Folded away under a toy truck's roof, this robot head flips out by 155 degrees when the truck opens. Measure from its 2 mm neck pin, x toward the top of the head and z the way the face looks. The pin's lugs leave 8.8 between them, and a spring 2.9 across sits on the pin in the middle. When out, the neck must rest on a flat 2.6 from the pin on the face's side, which ends 2.8 from the pin toward the top of the head; the top must reach at least 12 from the pin, and a child may push it with 10 N. Folded, the head points 25 degrees upward. A rib in the roof then holds its top down, starting 15.7 above and 14 behind the pin and rising rearward at 14 degrees. To fold it again, the roof's rear edge, 17.6 above the pin, slides up the face from the throat. 300,000 a year.

The roof has to push this head home by sliding along its face, so the face can't have a step that catches. One narrow ridge runs from the throat over the face to the crest and carries the roof's edge all the way.

- The crest is 3 wide and rounded. It lies under the roof's rib when folded, and runs out along it when the cab opens.
- The top reaches 23 from the pin, well over the 12 asked.
- The neck is a fork, 8.4 wide, with 0.2 to each lug. Its prongs are 2 thick and the spring lies between them, pressing on the web.
- The web's face lies 2.6 from the pin, so it lands flat on its stop.
- The helmet is hollow from behind with 1.3 walls, which keeps it light for a weak spring.

It is moulded in ABS, coloured through. The mould opens along the face's direction, so eyes and mouth plate come free, and two slides form the pin's holes.

The model, in CadQuery:

```python
"""Head. x runs from the neck's pin to the crest, and the face looks along z."""

import math
import cadquery as cq

WALL = 1.2
DRAFT = 1
LEAST_DRAFT = 0.7
PLAY = 0.2  # between pieces that move
PIN_D = 2
PIN_HOLE = PIN_D + PLAY
KNUCKLE_R = 2.2
NECK_STOWED = 25
HELMET = [(10, 4.3, 1), (12.6, 5.7, 2), (19, 5.7, 2), (21, 3.6, 2)]
EYES = [(15.2, 1.1), (15, 3.6), (17, 4.4), (16.3, 1.1)]
MOUTH_PLATE = [(10.9, 1.4), (12.6, 3), (14.4, 3)]
CREST, CREST_Y = [(16.6, -KNUCKLE_R), (16.6, 7), (18.4, 8, 2), (22.3, 8, 2.4), (22.5, -KNUCKLE_R)], 1.5
NOSE = [(2.4, 2.3), (10.9, 8, 2), (19, 8), (19, 2.3)]  # one ridge from throat to crest, along which the roof's edge folds the head down
EAR = [(13.6, 5), (14, 6.8, 0.4), (23, 7, 0.4), (23, 5.9, 0.4), (18.5, 5)]
FACE_Z, NECK_Y0, NECK_Y1, NECK_WEB_Z = 7.2, 2.2, 4.2, 2.6
NECK_SPRING = (0.25, 2.6, 11.5 - NECK_STOWED / 360, 6, 200)


def slope(degrees):
    return math.tan(math.radians(degrees))


def level(axis, at):
    """The workplane square to an axis: "Y" or "Z"."""
    return cq.Workplane("XZ", origin=(0, at, 0)) if axis == "Y" else cq.Workplane("XY", origin=(0, 0, at))


def rect(u0, u1, v0, v1, radius=0):
    return [(u0, v0, radius), (u1, v0, radius), (u1, v1, radius), (u0, v1, radius)]


def about_u(half):
    """A whole outline from the half on one side of the u axis."""
    return half + [(c[0], -c[1], *c[2:]) for c in reversed(half)]


def outline(plane, corners, inset=0):
    """The wire through these corners, each rounded by its radius, and moved inward by inset."""
    points = [cq.Vector(*c[:2]) for c in corners]
    sense = math.copysign(1, sum(p.cross(q).z for p, q in zip(points, points[1:] + points[:1])))
    turns = []
    for k, corner in enumerate(corners):
        a, b = (points[k] - points[k - 1]).normalized(), (points[(k + 1) % len(points)] - points[k]).normalized()
        point = points[k] + cq.Vector(-a.y - b.y, a.x + b.x) * (sense * inset / (1 + a.dot(b)))
        if len(corner) < 3 or not corner[2]:
            turns.append([point])
            continue
        radius = max(corner[2] - inset * math.copysign(1, a.cross(b).z * sense), 0.1)
        half = math.acos(a.dot(b)) / 2
        reach = radius * math.tan(half)
        middle = point + (b - a).normalized() * (radius * (1 / math.cos(half) - 1))
        turns.append([point - a * reach, middle, point + b * reach])
    wire = plane.moveTo(turns[0][-1].x, turns[0][-1].y)
    for turn in turns[1:] + turns[:1]:
        wire = wire.lineTo(turn[0].x, turn[0].y)
        if len(turn) > 1:
            wire = wire.threePointArc((turn[1].x, turn[1].y), (turn[2].x, turn[2].y))
    return wire.close()


def pad(axis, corners, start, end, draft=0, inset=0):
    """Extrudes an outline along an axis; with draft it narrows toward the end."""
    base = outline(level(axis, start), corners, inset)
    if not draft:
        return base.extrude(start - end if axis == "Y" else end - start)
    top = outline(level(axis, end), corners, inset + abs(end - start) * slope(draft))
    return cq.Workplane(obj=cq.Solid.makeLoft([base.val(), top.val()], True))


def rod(centre, d, start, end):
    """A round boss, peg or hole along y."""
    return level("Y", start).center(*centre).circle(d / 2).extrude(start - end)


def lead_in(centre, d, face, way):
    """The chamfer at the mouth of a hole that runs along y from this face in the direction way."""
    r = d / 2 + 0.3
    return cq.Workplane(
        obj=cq.Solid.makeCone(r, r - 0.35, 0.35, cq.Vector(centre[0], face, centre[1]), cq.Vector(0, way, 0))
    )


def lug(centre, side_view, ys, z0, z1, radius=KNUCKLE_R):
    """A hinge lug: a knuckle on its web, with both cheeks drafted from z0 to z1."""
    return (
        rod(centre, 2 * radius, *ys)
        .union(pad("Y", side_view, *ys))
        .intersect(pad("Z", rect(centre[0] - 20, centre[0] + 20, *ys), z0, z1, LEAST_DRAFT))
    )


def coil_radius(spring):
    return (spring[0] + spring[1]) / 2


def helmet(inset=0):
    body = pad("Z", about_u(HELMET), -KNUCKLE_R, FACE_Z - inset, 2, inset)
    if not inset:
        body = body.faces(">Z").edges().chamfer(0.5)
    return body


chin = HELMET[0][0] + 1
head = helmet()
for side_view, half in ((CREST, CREST_Y), (NOSE, 0.7)):
    head = head.union(
        pad("Y", side_view, -half, half)
        .intersect(pad("Z", rect(0, 30, -half, half), -KNUCKLE_R, 10, LEAST_DRAFT))
    )
head = head.union(pad("Z", about_u(MOUTH_PLATE), FACE_Z, FACE_Z + 0.7, 30))
for side in (1, -1):
    head = head.cut(pad("Z", [(x, side * y) for x, y in EYES], FACE_Z, FACE_Z - 0.35))
    head = head.union(pad("Z", [(x, side * y, *r) for x, y, *r in EAR], -KNUCKLE_R, 2.6, DRAFT))

# neck: a fork, and the web between that the spring lifts
web = [(0, -KNUCKLE_R), (chin, -KNUCKLE_R), (chin, NECK_WEB_Z), (1.2, NECK_WEB_Z), (0, KNUCKLE_R)]
neck = (
    lug((0, 0), web, (-NECK_Y1, NECK_Y1), -KNUCKLE_R, 4)
    .cut(pad("Z", rect(-4, HELMET[0][0], -NECK_Y0, NECK_Y0), -KNUCKLE_R, coil_radius(NECK_SPRING), LEAST_DRAFT))
    .cut(pad("Z", rect(-4, 2.4, -NECK_Y0, NECK_Y0), -KNUCKLE_R, NECK_WEB_Z, LEAST_DRAFT))
)

result = (
    head.union(neck)
    .cut(helmet(WALL + 0.1))
    .cut(rod((0, 0), PIN_HOLE, -NECK_Y1, NECK_Y1))
    .cut(lead_in((0, 0), PIN_HOLE, -NECK_Y1, 1))
)
```
